Ground testing drives a string of 19 mm rods into the soil, each 750 mm from shoulder to shoulder. Every rod screws onto the one below, and the lowest onto a point with an M14 stud 20 mm long. A chuck with a 20 mm bore grips the top rod near its upper end by three 14 mm balls, spaced evenly round it.

When locked, the balls' centres stand 12.3 mm from the rod's axis; when released, the balls clear a plain 19 mm bar. They turn the rod right-handed with up to 210 N m, press it down with 1 kN and pull it up with 1.5 kN. Crews should not have to meet an exact height to grip. Stones, mud and dry, dirty joints are normal; four per machine make 800 a year.

The joint and the grooves decide the steel. Under 210 N m the joint tightens itself until, at a friction of 0.15, the M14 stud carries about 79 kN: 690 MPa in tension, 885 MPa with the twist. The ball grooves are harder pressed still: they leave a 10 mm core with three lobes, whose torsion constant is about 2,900 mm⁴ against 12,800 for the plain bar. Below the balls this section carries the whole 210 N m, with about 660 MPa of shear at the groove floors, equivalent to 1,140 MPa in tension. I therefore cut the rod from 42CrMo4 bar already quenched and tempered to 43 HRC, with 1,200 MPa yield. That leaves only 5% at the grooves, so neither a softer bar nor a deeper groove will do.

The stud is at the top and the socket below. The socket starts with a 14.2 mm relief, 4 mm deep, for the run-out of the mating thread, so that the shoulders close.

Three milled grooves near the top take the balls. They are 4.5 mm deep, which leaves 0.3 mm under each ball, and have a 9 mm radius, so the balls bear on the flanks. Each ball drives the rod round with 210 / (3 × 0.0123) = 5.7 kN. It meets the flank about 34° from the radial line and so presses on it with 5.7 / sin 34° = 10 kN, which is why the grooves are induction hardened and their lips rounded. The balls can run 42 mm along them, which gives the crew room to grip.

The model, in FreeCAD:

```python
"""Rod."""

import math

import FreeCAD as App
import Part
from FreeCAD import Vector

PITCH = {3: 0.5, 4: 0.7, 5: 0.8, 6: 1, 8: 1.25, 10: 1.5, 12: 1.75, 14: 2, 20: 2.5}
ROD_D, ROD_L, STUD_D, STUD_L = 19, 750, 14, 20
GROOVE_TOP, GROOVE_L, GROOVE_D, GROOVE_DEPTH, GROOVE_LIP = 26, 40, 18, 4.5, 0.5
GROOVE_R = ROD_D / 2 - GROOVE_DEPTH + GROOVE_D / 2
ORIGIN, AXIS_X, AXIS_Z = Vector(0, 0, 0), Vector(1, 0, 0), Vector(0, 0, 1)


def half_section(*points):
    """Half the section of a round piece, as (radius, z)."""
    corners = [Vector(r, 0, z) for r, z in points]
    return Part.Face(Part.makePolygon(corners + corners[:1]))


def tapped(d, depth):
    """A blind tapped hole from z = 0 downward, drilled three pitches deeper."""
    core, floor = (d - PITCH[d]) / 2, -depth - 3 * PITCH[d]
    section = half_section((0, 0), (d / 2, 0), (d / 2, -depth), (core, -depth), (core, floor), (0, floor))
    return section.revolve(ORIGIN, AXIS_Z, 360)


middle = ROD_L - GROOVE_TOP - GROOVE_L / 2
rod = half_section(
    (0, 0),
    (ROD_D / 2 - 0.2, 0),
    (ROD_D / 2, 0.2),
    (ROD_D / 2, ROD_L - 0.2),
    (ROD_D / 2 - 0.2, ROD_L),
    (STUD_D / 2, ROD_L),
    (STUD_D / 2, ROD_L + STUD_L - 1.5),
    (STUD_D / 2 - 1.5, ROD_L + STUD_L),
    (0, ROD_L + STUD_L),
).revolve(ORIGIN, AXIS_Z, 360)
rod = rod.cut(tapped(STUD_D, STUD_L + 4).rotated(ORIGIN, AXIS_X, 180))
rod = rod.cut(Part.makeCylinder(STUD_D / 2 + 0.1, 4))  # clears the run-out of the next stud's thread

# The groove cutter is a round bar with ball ends
r, h = GROOVE_D / 2, GROOVE_L / 2
k = r * math.sqrt(0.5)
bottom, top = Vector(0, 0, -h - r), Vector(0, 0, h + r)
low, high = Vector(r, 0, -h), Vector(r, 0, h)
profile = Part.Wire([
    Part.Arc(bottom, Vector(k, 0, -h - k), low).toShape(),
    Part.LineSegment(low, high).toShape(),
    Part.Arc(high, Vector(k, 0, h + k), top).toShape(),
    Part.LineSegment(top, bottom).toShape(),
])
groove = Part.Face(profile).revolve(ORIGIN, AXIS_Z, 360)
groove.translate(Vector(GROOVE_R, 0, middle))
for angle in (60, 180, 300):
    rod = rod.cut(groove.rotated(ORIGIN, AXIS_Z, angle))

# The rims of the grooves; the flat arcs where the ball ends begin stay as they are
rims = [
    e for e in rod.Edges
    if e.BoundBox.ZMin > middle - GROOVE_L
    and e.BoundBox.ZMax < middle + GROOVE_L
    and e.BoundBox.ZLength > 1
]
result = rod.makeFillet(GROOVE_LIP, rims)
Part.show(result)
```
